A finger latch holds the top of a 3 kg removable steel cover. This part fixes the latch in the cover and guides its slider. Datum: centre of the cover's cut-out, outer face at z = 0, z inward, x toward the cover's edge.

- Cut-out 56.6 × 27.6 mm in sheet 1.4 mm thick with paint; fitted from outside without tools.
- Slider: 22.2 mm wide, z = 0.2 to 20, moves 6 mm along x. A finger reaches it between x = 1.5 and 23.5. It must not fall out inward.
- Its tongue, 18 × 6 mm from z = 5.1, leaves toward +x.
- Return spring: 8 mm outside, axis at z = 17, seated at x = -26, 7 N at most. A 2.4 × 5 mm rod on the slider runs through it and out past the seat.
- Lock barrel: 12 mm, 10.8 mm across flats, at x = -12; it clips behind a 2 mm face.
- Indoors; four a cabinet, 12,000 a year.

So many guides, seats and snaps in one piece at 12,000 a year make this a moulding. ABS is tough enough for the snaps, and the load is only a few newtons.

A 62 × 32 mm rim covers the cut-out. Behind it a 56 × 27 mm case, 22.4 mm deep, guides the slider. The case is open at the back for the core. Two ledges there, formed by a core through the finger window, keep the slider in.

Two snap arms, 9 mm wide and rooted 16 mm deep, point back toward the rim. Their barbs grip behind 1.6 mm, which takes the painted sheet. To pass the cut-out each bends 0.7 mm over about 14 mm: 1.5 × 1.65 × 0.7 / 14² ≈ 0.9% strain, which ABS bears. Two slides in the mould form them.

The face is 2 mm, as the lock needs, and the case walls start at 2 mm with 0.6 degrees of draft. Stepped ribs seat the spring, with a slot between them for the rod.

The model, in FreeCAD:

```python
"""Latch housing. The panel's outer face is at z = 0."""

import FreeCAD as App
import Part
from FreeCAD import Vector
from math import radians, tan

T = 1.21
SLOT_IN = 4.8
LATCH_TRAVEL = 6
BEZEL, BEZEL_R, WALL, DRAFT, PLAY = (62, 32), 1.5, 2, 0.6, 0.2
CASE, CASE_D = (56, 27), 22.4
KEEPER_X, KEEPER_W = (9.5, 21), 1.8  # ledges that keep the slider in
ARM_X, ARM_W, ARM_L, ARM_REACH, BARB = -5, 9, 16, 6, 1  # snap arms
GRIP = T + 0.4
SLIDER_D = 20
POCKET_X = (8, 23.5)
LEAN = CASE_D * tan(radians(DRAFT))
HOLLOW = *[(WALL - side / 2 - LEAN, side / 2 - WALL + LEAN) for side in CASE], (CASE_D, 0)
WINDOW = (POCKET_X[0] - LATCH_TRAVEL - 0.5, POCKET_X[1]), (WALL - CASE[1] / 2, CASE[1] / 2 - WALL), (-WALL, SLIDER_D + PLAY)
TONGUE_W = 18
PLUG_X = -12
PLUG_D = 12
PLUG_FLATS = 10.8
FIN = 2.4
SEAT_X, SPRING_Z = WALL - CASE[0] / 2, 17


def double_d(d, flats, height):
    # a quarter turn puts the cylinder's seam where the flat removes it
    rod = Part.makeCylinder(d / 2, height).rotated(Vector(0, 0, 0), Vector(0, 0, 1), 90)
    return rod.common(Part.makeBox(2 * d, flats, height, Vector(-d, -flats / 2, 0)))


def drafted(x, y, z):
    """A box between pairs of limits, which narrows by the draft from the first z to the second."""
    a, b, h = abs(x[1] - x[0]) / 2, abs(y[1] - y[0]) / 2, abs(z[1] - z[0])
    lean = h * tan(radians(DRAFT))
    # a wedge narrows along its own y
    wedge = Part.makeWedge(-a, 0, -b, lean - b, lean - a, a, h, b, b - lean, a - lean)
    turn = App.Rotation(Vector(1, 0, 0), 90 if z[1] > z[0] else -90)
    wedge.Placement = App.Placement(Vector(sum(x) / 2, sum(y) / 2, z[0]), turn)
    return wedge


# bezel with rounded corners
x, y = BEZEL[0] / 2, BEZEL[1] / 2
housing = drafted((-x, x), (-y, y), (0, -WALL))
corner = Part.makeBox(2 * BEZEL_R, 2 * BEZEL_R, 3 * WALL, Vector(0, 0, -2 * WALL))
rounding = Part.makeCone(
    BEZEL_R - WALL * tan(radians(DRAFT)), BEZEL_R, WALL, Vector(0, 0, -WALL), Vector(0, 0, 1), 90
)
for sx, sy, angle in ((1, 1, 0), (-1, 1, 90), (-1, -1, 180), (1, -1, 270)):
    centre = Vector(sx * (x - BEZEL_R), sy * (y - BEZEL_R), 0)
    old, new = [
        shape.rotated(Vector(0, 0, 0), Vector(0, 0, 1), angle).translated(centre)
        for shape in (corner, rounding)
    ]
    housing = housing.cut(old).fuse(new)
housing = housing.removeSplitter()

x, y = CASE[0] / 2, CASE[1] / 2
housing = housing.fuse(drafted((-x, x), (-y, y), (0, CASE_D)))
housing = housing.cut(Part.makeBox(2 * ARM_REACH, CASE[1], ARM_L, Vector(ARM_X - ARM_REACH, -y, 0)))

# snap arms
profile = [(0, GRIP), (y + BARB, GRIP), (y + BARB, GRIP + 0.7), (y - LEAN, ARM_L / 3), (y - LEAN, ARM_L), (0, ARM_L)]
outline = Part.makePolygon([Vector(ARM_X - ARM_W / 2, v, w) for v, w in profile + profile[:1]])
arm = Part.Face(outline).extrude(Vector(ARM_W, 0, 0))
housing = housing.fuse(arm).fuse(arm.mirror(Vector(0, 0, 0), Vector(0, 1, 0))).removeSplitter()

housing = housing.cut(drafted(*HOLLOW))
housing = housing.cut(drafted((x - 2 * WALL, x + WALL), (-TONGUE_W / 2 - 0.5, TONGUE_W / 2 + 0.5), (CASE_D, SLOT_IN)))
housing = housing.cut(drafted((-x - WALL, SEAT_X + WALL), (-FIN / 2 - 0.6, FIN / 2 + 0.6), (CASE_D, SPRING_Z - 3)))  # for the spring's rod
for s in (1, -1):
    housing = housing.fuse(drafted(KEEPER_X, (s * (y - WALL - KEEPER_W), s * (y - 1)), (0, CASE_D)))
    housing = housing.fuse(drafted((SEAT_X - 1, SEAT_X + 2.5), (s * 4.1, s * 5.6), (0, SPRING_Z + 3)))  # stepped ribs seat the spring
    housing = housing.fuse(drafted((SEAT_X - 1, SEAT_X + 2.5), (s * 2.8, s * 5), (0, SPRING_Z - 3)))
housing = housing.cut(drafted(*WINDOW))
housing = housing.cut(double_d(PLUG_D + PLAY, PLUG_FLATS + PLAY, WALL).translated(Vector(PLUG_X, 0, -WALL)))

result = housing.removeSplitter()
Part.show(result)
```
